This is the backbone of a plate-height probe near a cutting flame; it carries a 12 mm wide guide rail, a small air cylinder of 35 N, and the probe's enclosure. Heights in mm start at the lower pair of spacers that hold it from behind: M4 at ±20 across, at 0 and 138. On the front, the rail runs from −36 to 51 with M3 screws at −30, −5, 20 and 45, and a cylinder bridge takes two M3 from behind at ±14, height 56; the cylinder's top is at 150. A floor meets the lower end at −37 with two upward M4 at ±18, and a folded cover, 59 inside, is screwed on from both sides by M4 at −21 and 83. Thirty probes are built a year.

Everything mounts on one flat rectangle, so I laser cut it from aluminium plate, drill and tap it in a jig, and anodise it. It is 59 mm wide to fill the cover, and 194 mm high, ending 7 mm above the cylinder so that it forms the enclosure's back.

The edge screws set the thickness. Floor and cover use M4 threads in the plate's own edges. In 9.53 mm plate, 2.8 mm of metal remains on each side of the thread; 6.35 mm plate would leave only 1.2 mm. Threading the edges saves separate brackets.

The rail's M3 holes are tapped through. The spacer and bridge holes are plain clearance holes, since their threads are in the neighbours. The spacer screws go in from the front, at ±20 mm, well clear of the rail.

The part in CadQuery (millimetres):

```python
"""Probe plate. z is up, and the brief's height 0 lies at z = 277; the front, which takes the rail, is at x = 138.91 and faces -x."""

import cadquery as cq

SHEET = 1.52
WALL = 3.04
MID_PLATE = 9.53
PITCH = {4: 0.7}
CLEARANCE = {3: 3.4, 4: 4.5}


def both(value):
    return -value, value


CASE_X = 231
CASE_SPACER = 38
PROBE_SPACER = 40
CASE_BACK_X = CASE_X - SHEET - CASE_SPACER  # the far face of the sheet that the spacers stand on
PROBE_PLATE_X = CASE_BACK_X - WALL - PROBE_SPACER - MID_PLATE
PROBE_HALF = 29.5
PROBE_Z = (240, 434)
PROBE_FLOOR = 6
PROBE_RAIL_HOLES = (247, 272, 297, 322)
PROBE_SEATS = [(y, z) for y in both(20) for z in (277, 415)]
FLOOR_SCREW_LENGTH = 12
PROBE_COVER_SCREW_LENGTH = 8


def blind_thread(m, engaged):
    """A cutter for a blind threaded hole that ends in the drill's point; its mouth is at the origin and it goes down along -z."""
    pitch = PITCH[m]
    d = round(m - pitch, 1)
    thread_depth = engaged + 1.5 * pitch
    drill_depth = engaged + 3.5 * pitch
    return (
        cq.Workplane("XZ")
        .polyline([
            (0, 0),
            (m / 2, 0),
            (m / 2, -thread_depth),
            (d / 2, -thread_depth),
            (d / 2, -drill_depth),
            (0, -drill_depth - 0.3 * d),
        ])
        .close()
        .revolve(360, (0, 0), (0, 1))
    )


part = (
    cq.Workplane("YZ", origin=(PROBE_PLATE_X, 0, 0))
    .center(0, sum(PROBE_Z) / 2)
    .rect(2 * PROBE_HALF, PROBE_Z[1] - PROBE_Z[0])
    .extrude(MID_PLATE)
    .center(0, -sum(PROBE_Z) / 2)
    # Probe plate screws
    .pushPoints(PROBE_SEATS)
    .circle(CLEARANCE[4] / 2)
    .cutBlind(MID_PLATE)
    # Bridge screws
    .pushPoints([(y, 333) for y in both(14)])
    .circle(CLEARANCE[3] / 2)
    .cutBlind(MID_PLATE)
    # Probe rail screws
    .pushPoints([(0, z) for z in PROBE_RAIL_HOLES])
    .circle(3 / 2)
    .cutBlind(MID_PLATE)
)

# Probe floor screws
floor_thread = blind_thread(4, FLOOR_SCREW_LENGTH - PROBE_FLOOR).rotate((0, 0, 0), (1, 0, 0), 180)
for y in both(18):
    part = part.cut(floor_thread.translate((PROBE_PLATE_X + MID_PLATE / 2, y, PROBE_Z[0])))

# Probe cover screws
cover_thread = blind_thread(4, PROBE_COVER_SCREW_LENGTH - SHEET)
for way in both(1):
    side_thread = cover_thread.rotate((0, 0, 0), (1, 0, 0), -90 * way)
    for z in (256, 360):
        part = part.cut(side_thread.translate((PROBE_PLATE_X + MID_PLATE / 2, way * PROBE_HALF, z)))

result = part
```
